This arm turns a camera head about the vertical axis, under a dome. Datum: that axis at the arm's underside; the camera looks along −y.

The yaw motor's base meets it from below: 30 mm across, 22 mm recess, three M2 threads on a 26 mm circle, one towards +x. The roll motor's like base has its back at (−25, 42, 61), facing −y, one thread up. A controller, 36 × 17 × 5 mm, lies at x −35; all leads reach it under cover. A lid, 1.5 mm thick, closes the arm's top with two 2.2 mm tapping screws at (−65, 0) and (9, −10); a 31 mm cap behind the arm shares the roll motor's three screws. A steel block, 24 × 25 × 15 mm, centred at x 30.3, has two M3 threads at y ±6.

End stops: a 274° slot, centred on +x, in a rim 1 to 2.6 mm below, radii 15.7 to 21.3 mm; and a lug on the roll link, 24° wide and on top when the camera is level, radii 14.5 to 17.5 mm, 11 to 19 mm ahead of that motor's back. Head and roll motor weigh 0.15 kg. 20 a year.

Hiding the leads makes this a hollow part, and powder printing in PA12 forms the ways without cores; they are blown clear from both ends.

The arm is a trough, 23 mm wide and 11 mm high, with 2 mm walls and a 3 mm floor. It runs from x −68 to 18 and holds the controller. Round the yaw axis it widens to a 35 mm boss for the motor. The floor goes on as a tongue to x 42, where two countersunk screws hold the steel block.

A post, 22 mm wide and 11 mm deep, rises behind the camera to a 31 mm square seat, 5 mm thick, for the roll motor. Leads drop through it and straight on into the trough. At both motors a low ring fits the 22 mm recess and centres the base.

A 24° lug, 3 mm deep, runs in the rim's slot and allows 125° each way. Below the roll motor a fin, 15 mm long, overlaps the roll link's lug by 4 mm.

The model, in build123d:

```python
"""Yaw arm. The hollow bar for the gimbal's controller, with a tongue for the counterweight, and the post that carries the roll motor, with a fin that stops the roll arm's lug.
The leads drop straight down the post to a window in its heel, and go straight on from there into the bar.
The origin lies on the yaw axis, 228 mm below the arm's underside."""

import math
from build123d import *

CLEAR = {2: 2.4, 3: 3.4, 4: 4.5, 5: 5.5, 6: 6.6}
SUNK_D = 6.72  # ISO 10642 M3: across the head
TAPPING_PILOT = 1.7
TOWER_TOP = 136
RAIL_H = 32
MAST_L = 100
SOCKET_FLOOR = 2
RAIL_Z = TOWER_TOP - RAIL_H
MAST_Z = RAIL_Z + SOCKET_FLOOR
MAST_TOP = MAST_Z + MAST_L
G_RECESS_D = 22
G_BASE_CIRCLE = 26
G_BASE_PHASE = 90
G_LENGTH = 17
G_PHASE_R = 8.5
CUP_FLOOR = 5
STOP_ANGLE = 24
YAW_LUG_IN = 16.5
YAW_LUG_OUT = 20.5
YAW_LUG_H = 3
ROLL_FIN = 8
BAR_Z = MAST_TOP + CUP_FLOOR + G_LENGTH
BAR_LEFT = -68
BAR_RIGHT = 18
BAR_W = 23
BAR_H = 11
BAR_WALL = 2
BAR_FLOOR = 3
BAR_BOSS_D = 35
BAR_SLANT = (10, 7)
COUNTERWEIGHT = (24, 25, 15)  # the black block at the bar's right end offsets the head
COUNTERWEIGHT_SCREWS = [(0, -6), (0, 6)]
LID_SCREWS = [(-65, 0), (9, -10)]
HEAD = (-25, -2, 289)  # where the roll and pitch axes cross
ROLL_FACE = 27
ARM_T = 5
SEAT_D = 31
SEAT_BORE = 19
PILOT_H = 0.6
PILOT_PLAY = 0.3
WAY_T = 3
WAY_W = 6
UPRIGHT_W = 22
UPRIGHT_T = 11
LOW = (Align.CENTER, Align.CENTER, Align.MIN)
FLIP = Rot(180, 0, 0)


def sin(angle):
    return math.sin(math.radians(angle))


def cos(angle):
    return math.cos(math.radians(angle))


def polar(r, angle):
    return r * cos(angle), r * sin(angle)


def circle_of(d, count, phase=0):
    return [polar(d / 2, phase + k * 360 / count) for k in range(count)]


def half_section(*points):
    """A closed outline of (radius, height), to be revolved about z."""
    with BuildSketch(Plane.XZ) as outline:
        Polygon(*points, align=None)
    return outline.sketch


def bush(outside, bore, length, z=0, edge=0):
    with BuildPart() as part:
        with BuildSketch(Plane.XY.offset(z)):
            Circle(outside / 2)
            Circle(bore / 2, mode=Mode.SUBTRACT)
        extrude(amount=length)
        if edge:
            chamfer(part.edges().filter_by(GeomType.CIRCLE), edge)
    return part.part


def nearest(shapes, *point):
    return shapes.sort_by_distance(point)[0]


def facing(at, z, x):
    return Plane(origin=at, x_dir=x, z_dir=z).location


G_BASE_HOLES = circle_of(G_BASE_CIRCLE, 3, G_BASE_PHASE)
YAW_SEAT = facing((0, 0, BAR_Z), (0, 0, -1), (0, 1, 0))
ROLL_SEAT = facing((0, ROLL_FACE + G_LENGTH, 0), (0, -1, 0), (1, 0, 0))
COUNTERWEIGHT_SEAT = Pos(BAR_RIGHT + PILOT_PLAY + COUNTERWEIGHT[0] / 2, 0, BAR_Z + BAR_FLOOR)


def base_pilot():
    """The ring by which a link centres a motor's base."""
    return bush(G_RECESS_D - PILOT_PLAY, SEAT_BORE, PILOT_H)


def base_openings(deep):
    """What a link gives up behind a motor's base: room for the leads, and three screw holes."""
    with BuildPart() as room:
        with BuildSketch(Plane.XY.offset(PILOT_H)):
            Circle(SEAT_BORE / 2)
            with Locations((0, -G_PHASE_R)):
                SlotOverall(8, WAY_W, rotation=90)
            with Locations(*G_BASE_HOLES):
                Circle(CLEAR[2] / 2)
        extrude(amount=-deep - PILOT_H)
    return room.part


def stop_sector(inside, outside, low, high, angle=STOP_ANGLE):
    """A stop lug round a motor, or the notch that it runs in; centred on +y."""
    with BuildPart() as sector:
        revolve(Rot(0, 0, 90 - angle / 2) * half_section((inside, low), (outside, low), (outside, high), (inside, high)), Axis.Z, angle)
    return sector.part


def bar_slant(wall=0):
    """What is cut from under the bar's left end."""
    run, rise = BAR_SLANT
    with BuildPart() as wedge:
        with BuildSketch(Plane.XZ), Locations((BAR_LEFT, BAR_Z)):
            Polygon((0, 0), (run + wall * run / rise, 0), (0, rise + wall), align=None)
        extrude(amount=BAR_W, both=True)
    return wedge.part


def bar_outline(inset=0):
    with BuildSketch() as outline:
        with Locations(((BAR_LEFT + BAR_RIGHT) / 2, 0)):
            RectangleRounded(BAR_RIGHT - BAR_LEFT - 2 * inset, BAR_W - 2 * inset, 3 - inset)
        Circle(BAR_BOSS_D / 2 - inset)
    return outline.sketch


x, back, top = HEAD[0], HEAD[1] + ROLL_FACE + G_LENGTH + ARM_T, BAR_Z + BAR_H
shoulder = HEAD[2] - SEAT_D / 2 - 2
seat = Pos(*HEAD) * ROLL_SEAT
with BuildPart() as trough:
    extrude(Pos(0, 0, BAR_Z + BAR_FLOOR) * bar_outline(BAR_WALL), BAR_H)
    add(bar_slant(BAR_WALL), mode=Mode.SUBTRACT)
with BuildPart() as arm:
    extrude(Pos(0, 0, BAR_Z) * bar_outline(), BAR_H)
    with BuildSketch(Plane.XY.offset(BAR_Z)):
        RectangleRounded(BAR_RIGHT + COUNTERWEIGHT[0], BAR_W, 3, align=(Align.MIN, Align.CENTER))
    extrude(amount=BAR_FLOOR)
    add(YAW_SEAT * stop_sector(YAW_LUG_IN, YAW_LUG_OUT, 0, YAW_LUG_H))
    with BuildSketch(Plane.YZ.offset(x)) as post:
        Polygon((0, BAR_Z), (back, BAR_Z), (back, HEAD[2]), (back - ARM_T, HEAD[2]), (back - ARM_T, shoulder), (back - UPRIGHT_T, shoulder - 6), (back - UPRIGHT_T, top), (0, top), align=None)
        fillet(nearest(post.vertices(), back, BAR_Z, 0), 8)
        fillet(nearest(post.vertices(), back - UPRIGHT_T, top, 0), 6)
    extrude(amount=UPRIGHT_W / 2, both=True)
    with BuildSketch(Plane(seat)):
        RectangleRounded(SEAT_D, SEAT_D, 7)
    extrude(amount=-ARM_T)
    with Locations(seat * Pos(0, -SEAT_D / 2, 0)):
        Box(ROLL_FIN, ROLL_FIN, G_LENGTH - 2, align=(Align.CENTER, Align.MAX, Align.MIN))
    add(trough.part, mode=Mode.SUBTRACT)
    with BuildSketch(Plane.YZ.offset(x)) as way:
        Polygon((0, BAR_Z + BAR_FLOOR), (back, BAR_Z + BAR_FLOOR), (back, top - 1.5), (back - 1, top - 1.5), (back - 1, HEAD[2]), (back - 1 - WAY_T, HEAD[2]), (back - 1 - WAY_T, shoulder - 4),
                (back - UPRIGHT_T + BAR_WALL, shoulder - 9), (back - UPRIGHT_T + BAR_WALL, top - 1.5), (0, top - 1.5), align=None)
    extrude(amount=WAY_W, both=True, mode=Mode.SUBTRACT)
    with Locations(*[(sx, sy, BAR_Z + BAR_FLOOR) for sx, sy in LID_SCREWS]):
        Cylinder(3, BAR_H - BAR_FLOOR, align=LOW)
        Cylinder(TAPPING_PILOT / 2, BAR_H, align=LOW, mode=Mode.SUBTRACT)
    add(bar_slant(), mode=Mode.SUBTRACT)
    with Locations(*[COUNTERWEIGHT_SEAT * Pos(x, y, -BAR_FLOOR) * FLIP for x, y in COUNTERWEIGHT_SCREWS]):
        CounterSinkHole(CLEAR[3] / 2, SUNK_D / 2, BAR_FLOOR, 90)
    for frame, deep in ((YAW_SEAT, BAR_FLOOR), (seat, ARM_T)):
        add(frame * base_pilot())
        add(frame * base_openings(deep), mode=Mode.SUBTRACT)

result = arm.part
```
